Design the roof of an electrical cabinet on a concrete grinder. It must keep out dust and hose water, and carry cables through.

The cabinet shell is 2 mm weldable steel sheet, 364 mm wide outside. Take y from the closed door's outer face and x from the middle.

- The shell's back is at y = 250 mm. Its bends have a 4 mm outside radius.
- At the front, the shell has a 20 mm wide return on each side, with its face at y = 14.2 mm. The roof must continue that face across the top, for a foam door seal lying 6 to 18 mm below the roof's upper surface.
- Cable entries: M32 at (145, 50), M20 at (-38, 48) and (-2, 48).
- Aerial: M12 at (30, 50).
- Quantity: 300 a year.

The roof closes the shell and completes the frame that the door seals against. I make it from the same 2 mm sheet, DC01, so that both edges heat evenly in welding. It is laser-cut with all four holes and folded once.

The fold is a 20 mm lip at the front. Its face lies at y = 14.2 mm, flush with the returns, and it covers the whole width of the seal. The lip also stiffens the front edge against the seal's push. It is 323 mm long, which leaves 0.5 mm to each return for fitting and welding.

Beside the lip, the flat sheet reaches forward to y = 14.2 mm over both returns, with 4 mm radii at its front corners to follow the shell's bends. The returns' sheet ends at y = 16.2 mm, so a flat sheet that started behind the bends, at y = 18.2 mm, would leave a slot 2 mm wide and about 18 mm long open behind each return, and hose water could run through it into the cabinet. A 0.5 mm slit at each end of the lip, back to y = 18.2 mm, lets the lip fold while the sheet beside it stays flat. The weld then closes the slits. The rear corners have a 4 mm radius to follow the shell's. The holes are 32.2, 20.2 and 12.2 mm, a close fit for glands that seal on the sheet. Powder coat follows after welding.

The part in build123d (millimetres):

```python
"""Cabinet roof."""

import math
from build123d import *

SHIM = 1  # shim rings take up what the welded frame strays by
FRAME_W = 390
SIDE_T = 12
INSIDE = FRAME_W / 2 - SIDE_T  # the side plates' inner faces
CLIP_AT = (145, -355)
CABINET_D = 250
SHEET = 2
RETURN_Y = 14.2
RETURN_W = 20
CABINET_HALF = INSIDE - SHIM
ROOF_GLANDS, AERIAL_AT = {"supply": (CLIP_AT[0], 50), "control": (-38, 48), "stop": (-2, 48)}, (30, 50)


def chamfered(corners):
    """The corners, with each chamfer as its two ends."""
    out = []
    for before, corner, after in zip([corners[-1], *corners], corners, [*corners[1:], corners[0]]):
        if len(corner) == 3 and corner[2] < 0:
            for other in (before, after):
                part = -corner[2] / math.dist(corner[:2], other[:2])
                out.append(tuple(corner[i] + (other[i] - corner[i]) * part for i in (0, 1)))
        else:
            out.append(corner)
    return out


def outline(corners, plane=Plane.XY):
    corners = chamfered(corners)
    with BuildSketch(plane) as sketch:
        Polygon(*[c[:2] for c in corners], align=None)
        for x, y, radius in (c for c in corners if len(c) == 3):
            fillet(sketch.vertices().sort_by_distance((x, y, 0))[0], radius)
    return sketch.sketch


def folded(middle, t, plane=Plane.XY):
    """The section of a bent sheet about its middle line; each inside radius is one thickness."""
    ways = [(Vector(*b) - Vector(*a)).normalized() for a, b in zip(middle, middle[1:])]
    left, right = [], []
    for point, a, b in zip(middle, [ways[0], *ways], [*ways, ways[-1]]):
        out = Vector(-a.Y - b.Y, a.X + b.X) * (t / 2 / (1 + a.dot(b)))
        turn = a.cross(b).Z
        for edge, side in ((left, 1), (right, -1)):
            corner = (point[0] + side * out.X, point[1] + side * out.Y)
            edge.append(corner if abs(turn) < 1e-6 else (*corner, t if side * turn > 0 else 2 * t))
    return outline(left + right[::-1], plane)


def cabinet_end(way):
    """Roof or floor, with a lip that the door's seal presses on; its outer face is z = 0 and the lip points that way."""
    half, start, lip = CABINET_HALF, RETURN_Y + 2 * SHEET, RETURN_Y + SHEET / 2
    inner = half - RETURN_W  # the returns' inner edges; a slit parts the sheet over them from the lip
    front = [(-half, RETURN_Y, 2 * SHEET), (-inner, RETURN_Y), (-inner, start), (inner, start), (inner, RETURN_Y), (half, RETURN_Y, 2 * SHEET)]
    with BuildPart() as end:
        extrude(outline(front + [(half, CABINET_D, 2 * SHEET), (-half, CABINET_D, 2 * SHEET)]), SHEET, dir=(0, 0, way))
        extrude(folded([(start + 10, way * SHEET / 2), (lip, way * SHEET / 2), (lip, way * RETURN_W)], SHEET, Plane.YZ), half - RETURN_W - 0.5, both=True)
    return end.part


with BuildPart() as roof:
    add(cabinet_end(-1))
    for place, d in ((ROOF_GLANDS["supply"], 32.2), (ROOF_GLANDS["control"], 20.2), (ROOF_GLANDS["stop"], 20.2), (AERIAL_AT, 12.2)):
        with Locations(place):
            Hole(d / 2)

result = roof.part
```
